Each of a drone's six arms is rooted in one of these; 600 a year. Measure from the socket's inner end, along the arm's axis.

It sits between two body plates 46 mm apart. Each plate has M5 screws at 5 and 35 mm, 14 mm either side of the axis. Dowels of 4 x 8 mm stand on the centre line: at 5 and 35 below, at 35 above. The arm is a 35 mm aluminium tube that starts at 42 mm and is never removed. An M6 screw or antenna mast enters from above at 64 mm and pins the tube. Motor leads run through the middle with their plugs on, 15.5 x 8.2 mm.

The rotor lifts with 145 N, 710 mm from the inner end. Beyond 40 mm the body's cover leaves a gap 49.7 mm wide at the top, 23.5 mm above the axis, and 54.8 mm wide at the foot. Water and vibration are constant.

Halfway along the plates, 20 mm from the inner end, the arm brings 145 x 0.69 = 100 N m. Over the 46 mm between the plates that is 2.2 kN at each face. Screws clamp the faces, and pressed dowels back them up if friction gives way.

The part is nearly round, so it is turned from 6061 bar, then milled flat to 46 mm and tapped. Two 60 mm flanges give the screws their metal. Between them the waist drops to 38 mm, which leaves 2.5 mm of wall and saves mass.

The tube is bonded in a 35.3 mm bore, 63 mm deep, with 0.15 mm all round for adhesive. Behind it the bore narrows to 33 mm: the step stops the tube, and the plugs still pass. Outside, the 48 mm snout clears the cover and tapers to 39 mm at the mouth, so stiffness fades toward the tube and does not end at a hard edge.

The model, in FreeCAD:

```python
"""Arm socket. z runs along the arm from the inner end; +x is up."""

import math
import FreeCAD as App
import Part
from FreeCAD import Vector

PITCH = {3: 0.5, 4: 0.7, 5: 0.8, 6: 1, 10: 1, 14: 1, 18: 1, 20: 1.5, 22: 1.5}  # ISO metric; fine from M10 up
LEAD_IN = 0.5
SOCKET_R = 128  # centre to the sockets' inner ends
SOCKET_L = 105
SOCKET_H = 46  # across the flats, and between the plates
SOCKET_D = 60  # the two flanges
SOCKET_FLANGE = 10
SOCKET_BLOCK = 40  # length between the plates
SOCKET_WAIST = 38
SNOUT_D = 48
SNOUT_L = 74  # where the taper starts
SNOUT_TIP = 39
SOCKET_WAY = 33  # for the leads
SOCKET_SEAT = 42  # where the tube ends
SOCKET_SCREWS = [(x, y) for x in (5, 35) for y in (-14, 14)]
SOCKET_DOWELS = [(-1, 5), (-1, 35), (1, 35)]  # lower or upper flat, and place along the socket
DOWEL = (4, 8)  # ISO 2338
DOWEL_PRESS = 0.02  # in the socket
MAST_R = 192  # a screw or antenna mast pins each tube here
BOND_BORE = 35.3  # where the tube is bonded
LEFT = Vector(-1, 0, 0)
TAP_RUNOUT = 2  # pitches of core hole under a blind thread
# at, way, d, depth, through
SOCKET_HOLES = [(Vector(side * SOCKET_H / 2, y, x), Vector(-side, 0, 0), 5, 9, False) for side in (1, -1) for x, y in SOCKET_SCREWS] + [
    (Vector(SOCKET_H / 2, 0, MAST_R - SOCKET_R), LEFT, 6, 7, True)] + [
    (Vector(side * SOCKET_H / 2, 0, x), Vector(-side, 0, 0), DOWEL[0] - DOWEL_PRESS, 7, True) for side, x in SOCKET_DOWELS]


def drill(shape, holes):
    """Cuts the holes; a blind tapped one gets its core hole and the drill's point."""
    tools = []
    for at, way, d, depth, through in holes:
        tools.append(Part.makeCylinder(d / 2, depth, at, way))
        if not through:
            core, deep = d - PITCH[d], depth + TAP_RUNOUT * PITCH[d]
            tools.append(Part.makeCylinder(core / 2, deep, at, way))
            tools.append(Part.makeCone(core / 2, 0, core / 2 * math.tan(math.radians(20)), at + way * deep, way))
    return shape.cut(tools)


def spin(profile):
    """Revolves (radius, height) about z."""
    points = [Vector(r, 0, z) for r, z in profile]
    face = Part.Face(Part.makePolygon(points + points[:1]))
    return face.revolve(Vector(0, 0, 0), Vector(0, 0, 1), 360)


SOCKET_OUTSIDE = [(SOCKET_D / 2, 0), (SOCKET_D / 2, SOCKET_FLANGE), (SOCKET_WAIST / 2, SOCKET_FLANGE), (SOCKET_WAIST / 2, SOCKET_BLOCK - SOCKET_FLANGE),
                  (SOCKET_D / 2, SOCKET_BLOCK - SOCKET_FLANGE), (SOCKET_D / 2, SOCKET_BLOCK), (SNOUT_D / 2, SOCKET_BLOCK), (SNOUT_D / 2, SNOUT_L), (SNOUT_TIP / 2, SOCKET_L)]
SOCKET_INSIDE = [(BOND_BORE / 2 + LEAD_IN, SOCKET_L), (BOND_BORE / 2, SOCKET_L - LEAD_IN), (BOND_BORE / 2, SOCKET_SEAT), (SOCKET_WAY / 2, SOCKET_SEAT),
                 (SOCKET_WAY / 2, LEAD_IN), (SOCKET_WAY / 2 + LEAD_IN, 0)]

socket = spin(SOCKET_OUTSIDE + SOCKET_INSIDE)
socket = socket.common(Part.makeBox(SOCKET_H, 2 * SOCKET_D, SOCKET_L, Vector(-SOCKET_H / 2, -SOCKET_D, 0)))
socket = drill(socket, SOCKET_HOLES)

result = socket.removeSplitter()
Part.show(result)
```
